This panel closes the back of a robot's column round the opening through which the arm's rear end moves up and down.
- Datum: the column's foot (height 0), its centre plane, and the swing axis.
- It joins two flat side cheeks of sheet steel, 208 mm apart inside. Their rear edges run from 221 mm behind the axis at the foot to 286 mm at height 433, then straight up to 604.
- The arm's rear end is 110 mm wide and sticks out through the panel. Over its whole travel, with the bracket on top of it, it sweeps heights 70 to 537 mm.
- Bellows 150 mm wide, fixed to the arm above and below, close the opening. In places they must pass through it.
- No load but hands and knocks. Oil mist.
- 300 a year.

Two flat faces that meet at a shallow angle need one bend, so I take 1.5 mm DC01 sheet, laser cut with its window and folded once at height 433, by 8.5°.

The bellows set the window's width. They are 150 mm wide and pass through the opening, so it is 164 mm, 7 mm more each side. The arm itself then has 27 mm a side. In height it runs from 45 to 565 mm, which leaves 25 mm below the lowest position and 28 mm above the highest.

What remains is a frame with 22 mm strips at the sides, limp on its own. The cheeks make it stiff: both long edges are welded to them, and the seams are ground flush. The bend crosses only the two side strips, so it folds with little force. The window's corners have a 3 mm radius. The assembly is painted after welding.

CAD program (build123d, mm):

```python
"""Rear surround."""

from build123d import *

def both(size, middle=0):
    return (middle - size, middle + size)


SHEET_BREAK = 0.3
SKIN = 1.5
COLUMN_H = 604
COLUMN_X = 107
INNER_X = COLUMN_X - SKIN
REAR_LINE = [(-286, COLUMN_H), (-286, 433), (-221, 0)]
WINDOW_X, WINDOW_Z = 82, (45, 565)
CUT = Mode.SUBTRACT
AXES = {"x": Vector(1, 0, 0), "y": Vector(0, 1, 0), "z": Vector(0, 0, 1)}


def outline(points):
    """A sketch through the points; a third number rounds that corner."""
    flat = [p[:2] for p in points]
    clockwise = sum((b[0] - a[0]) * (b[1] + a[1]) for a, b in zip(flat, flat[1:] + flat[:1])) > 0
    with BuildSketch() as sketch:
        Polygon(*(flat[::-1] if clockwise else flat), align=None)
        for u, v, r in (p for p in points if len(p) == 3):
            fillet(sketch.vertices().sort_by_distance((u, v, 0))[0], r)
    return sketch.sketch


def rectangle(u, v, r=0):
    return outline([(*p, r) if r else p for p in ((u[0], v[0]), (u[1], v[0]), (u[1], v[1]), (u[0], v[1]))])


def beside(line, t):
    """The line that runs t to the left of this one."""
    points = [Vector(*p) for p in line]
    left = [AXES["z"].cross(b - a).normalized() for a, b in zip(points, points[1:])]
    left = [left[0], *((a + b) / (1 + a.dot(b)) for a, b in zip(left, left[1:])), left[-1]]
    return [((p + n * t).X, (p + n * t).Y) for p, n in zip(points, left)]


def folded(line, t=SKIN, r=None):
    """The section of a folded sheet: the metal lies left of the line, and bends have an inner radius r."""
    r, near, far = r or t, list(line), beside(line, t)
    for k in range(1, len(line) - 1):
        a, b, c = (Vector(*p) for p in line[k - 1:k + 2])
        turns_left = (b - a).cross(c - b).Z > 0
        near[k], far[k] = (*near[k], r + t * turns_left), (*far[k], r + t * (not turns_left))
    return outline(near + far[::-1])


def prism(axis, span, sketch, mode=Mode.ADD):
    """Extrudes the sketch along an axis, over the span."""
    plane = {"x": Plane.YZ, "y": Plane.XZ, "z": Plane.XY}[axis]
    extrude(Pos(AXES[axis] * min(span)) * (plane * sketch), abs(span[1] - span[0]), dir=AXES[axis], mode=mode)


def break_edges(sheet, size):
    """Chamfers the cut edges on both sides of a sheet or plate, all but those of small round holes; 0 leaves them as cut."""
    if not size:
        return
    meeting = {}
    for face in sheet.faces():
        for edge in face.edges():
            meeting.setdefault(edge, []).append(face)
    tangent = {edge for edge, pair in meeting.items() if pair[0].normal_at(edge @ 0.5).dot(pair[-1].normal_at(edge @ 0.5)) > 0.999}
    sides = list(sheet.faces().sort_by(SortBy.AREA)[-2:])
    for side in sides:  # from the two largest faces on round the bends
        sides.extend(face for edge in side.edges() if edge in tangent for face in meeting[edge] if face not in sides)
    chamfer([edge for side in sides for edge in side.edges() if edge not in tangent and not (edge.is_closed and edge.radius < 20)], size)


edge_break = SHEET_BREAK

with BuildPart() as surround:
    prism("x", both(INNER_X - SKIN), folded([REAR_LINE[0], REAR_LINE[1], (REAR_LINE[2][0], 0.3)]))
    prism("y", (-300, -200), rectangle(both(WINDOW_X), WINDOW_Z, 3), CUT)
    break_edges(surround, edge_break)

result = surround.part
```
